The rotor of a six-pole servo motor has four packs of sheets, each 33 mm long, with a row of magnets on each. Design the sheet for the two end packs.

Shaft: ground seat of 25.03 ±0.005 mm, with a keyway 6 wide whose floor lies 11.1 mm from the axis. Magnets: six glued tiles per row, inside radius 25, arc 54°, 3 thick. Measured from the keyway's middle, a pole's middle must lie at +7.5° in one end pack and at -7.5° in the other. The tiles must find these places without a fixture.

Each pack passes up to 6.5 Nm at up to 3000 rpm, and the rotor reverses hard, so low inertia counts. We need 660,000 sheets a year.

One sheet can serve both packs: laid on its other face, +7.5° becomes -7.5°. It is stamped from 0.5 mm varnished electrical steel, 66 sheets to a pack, and the varnish bakes them together.

Adjacent tiles leave a 6° gap, 2.6 mm at the rim. Six ribs, 2.4 wide and 0.8 high, stand in these gaps and set the tiles, well below their 3 mm.

The bore is 24.98 ±0.03, so even at its largest it grips the shaft by 0.015 mm. A 5.9 mm tab enters the keyway with 0.1 mm of play and 0.2 mm over the floor. It sets the angle and backs up the grip.

Six 7 mm holes on a 36 mm circle cut inertia. They sit under the middles of the poles, where the flux splits to either side and little runs round the core. They leave 2 mm of steel to the bore and about 3.5 mm to the rim.

The model, in FreeCAD:

```python
"""Outer rotor lamination."""

from math import cos, radians, sin

import FreeCAD as App
import Part
from FreeCAD import Vector

SHEET, SLOTS, POLES, BOND = 0.5, 18, 6, 0.05
SLOT_PITCH = 360 / SLOTS
COIL_SPAN = 360 / POLES
CORE_SEAT = 25
ROTOR_CORE = 50
SHRINK = 0.03
MAGNET_ROWS = 4
CORE_HOLE = 7
CORE_HOLE_CIRCLE = 36
STAGGER = SLOT_PITCH / MAGNET_ROWS
ROW_TURNS = [(row - (MAGNET_ROWS - 1) / 2) * STAGGER for row in range(MAGNET_ROWS)]
POLE_RIB = (2.4, 0.8)
CORE_SHRINK = 0.05
CORE_BORE = CORE_SEAT + SHRINK - CORE_SHRINK
CORE_KEYWAY_WIDE, CORE_KEYWAY_DEEP, TAB_PLAY = 6, 1.4, 0.1  # open at the rear, for the tabs of the rotor's sheets


def polar(radius, angle):
    return Vector(radius * cos(radians(angle)), radius * sin(radians(angle)), 0)


def around(radius, first, count):
    return [polar(radius, first + 360 * k / count) for k in range(count)]


def rounded_block(x, long, wide, radius):
    """A block of the sheet's thickness from x on, centred on the x axis, its upright edges rounded."""
    block = Part.makeBox(long, wide, SHEET, Vector(x, -wide / 2, 0))
    upright = [e for e in block.Edges if e.BoundBox.ZLength > SHEET / 2]
    return block.makeFillet(radius, upright)


def rotor_bore():
    """Its tab clocks each sheet to the shaft's keyways, and backs up the shrink fit."""
    bore = Part.makeCylinder(CORE_BORE / 2, SHEET)
    tab = rounded_block(
        CORE_SEAT / 2 - CORE_KEYWAY_DEEP + 2 * TAB_PLAY, CORE_KEYWAY_WIDE, CORE_KEYWAY_WIDE - TAB_PLAY, 0.3
    )
    return bore.cut(tab)


turn = ROW_TURNS[-1]

wide, high = POLE_RIB
sheet = Part.makeCylinder((ROTOR_CORE - BOND) / 2, SHEET)
rib = rounded_block(ROTOR_CORE / 2 - high, 2 * high, wide, 0.3)
ribs = [
    rib.rotated(Vector(0, 0, 0), Vector(0, 0, 1), turn + COIL_SPAN / 2 + k * COIL_SPAN)
    for k in range(POLES)
]
sheet = sheet.multiFuse(ribs).removeSplitter()
sheet = sheet.cut(rotor_bore())
# under the poles' middles, where little flux passes, holes save inertia
for centre in around(CORE_HOLE_CIRCLE / 2, turn, POLES):
    sheet = sheet.cut(Part.makeCylinder(CORE_HOLE / 2, SHEET, centre))

result = sheet.removeSplitter()
Part.show(result)
```
